Behind the side bumper of a robotic mower, the skirt ends at the wheel opening. We want a guard that carries the bumper's line on to that edge and, between about 30 and 50 mm above the ground, screens the gap ahead of the tyre.

Measure x rearward from the wheel's axis and z from the ground. The skirt is flat here and ends at x −112. The 3 mm thick bumper ends at x −139 and covers z 26 to 72. Two M4 screws enter the skirt at x −121, z 41 and z 68. The tyre has 96 mm radius about z 96; its outer side lies 9 mm inside the skirt's face, and the skirt can shift 5 mm.

A branch may press inward with 20 N at the free end. Outdoors. One is needed on each side, 60,000 a year, and we would like a single tool.

A flat plate with plain holes fits either side when turned over, so one tool serves both. I mould it in PP, 3 mm thick, to lie flush with the bumper.

The front part covers the skirt's end up to z 77 and holds both screws in 4.5 mm holes. Below z 49 a toe about 20 mm high runs back to x −80 and screens most of the gap ahead of the tyre.

The toe reaches 32 mm past the skirt's edge. There 20 N gives 640 N mm on a section about 46 × 3 mm, or 9 MPa. Where the plate narrows to the toe it is about 10 MPa, well within PP. The tip gives some 2 mm, less than the 4 mm left to the tyre after the skirt's shift. The inner corner above the toe has a 9 mm radius to spread the bending.

CAD program (build123d, mm):

```python
"""Strip tail. Flat, and so the same on both sides. Its x and y are the robot's x and z."""

import math
from build123d import *

M4_CLEAR = 4.5
STRIP_T = 3
TAIL_SCREWS = [(4, -121, 68), (4, -121, 41)]
TAIL_PLATE = [(-138.5, 28), (-80, 30), (-80, 49), (-95, 49), (-101, 77), (-112, 77), (-113, 74), (-138.5, 73)]


def mitred(points, i, out):
    """Corner i of a clockwise outline, with both its sides moved outward."""
    a, p, b = (Vector(*points[k % len(points)][:2]) for k in (i - 1, i, i + 1))
    m, n = (Vector(-t.Y, t.X).normalized() for t in (p - a, b - p))
    return p + (m + n) * (out / (1 + m.dot(n)))


def plan(points, radii, z=0, out=0):
    """A clockwise outline with round corners at height z, grown by out."""
    corners = [mitred(points, i, out) + Vector(0, 0, z) for i in range(len(points))]
    arcs = []
    for i, (p, r) in enumerate(zip(corners, radii)):
        a, b = ((q - p).normalized() for q in (corners[i - 1], corners[(i + 1) % len(corners)]))
        r, half = r and max(r + out * math.copysign(1, a.cross(b).Z), 0.3), math.radians(a.get_angle(b) / 2)
        arcs.append((p + a * (r / math.tan(half)), p + (a + b).normalized() * (r / math.sin(half) - r), p + b * (r / math.tan(half))) if r else (p,))
    edges = []
    for arc, after in zip(arcs, arcs[1:] + arcs[:1]):
        edges += [Edge.make_three_point_arc(*arc)] if len(arc) == 3 else []
        edges.append(Edge.make_line(arc[-1], after[0]))
    return Face(Wire(edges))


with BuildPart() as tail:
    with BuildSketch():
        add(plan(TAIL_PLATE[::-1], [1.5, 0, 1.5, 2, 9, 2, 2, 1.5]))
        with Locations(*((x, z) for _, x, z in TAIL_SCREWS)):
            Circle(M4_CLEAR / 2, mode=Mode.SUBTRACT)
    extrude(amount=STRIP_T, dir=(0, 0, 1))

result = tail.part
```
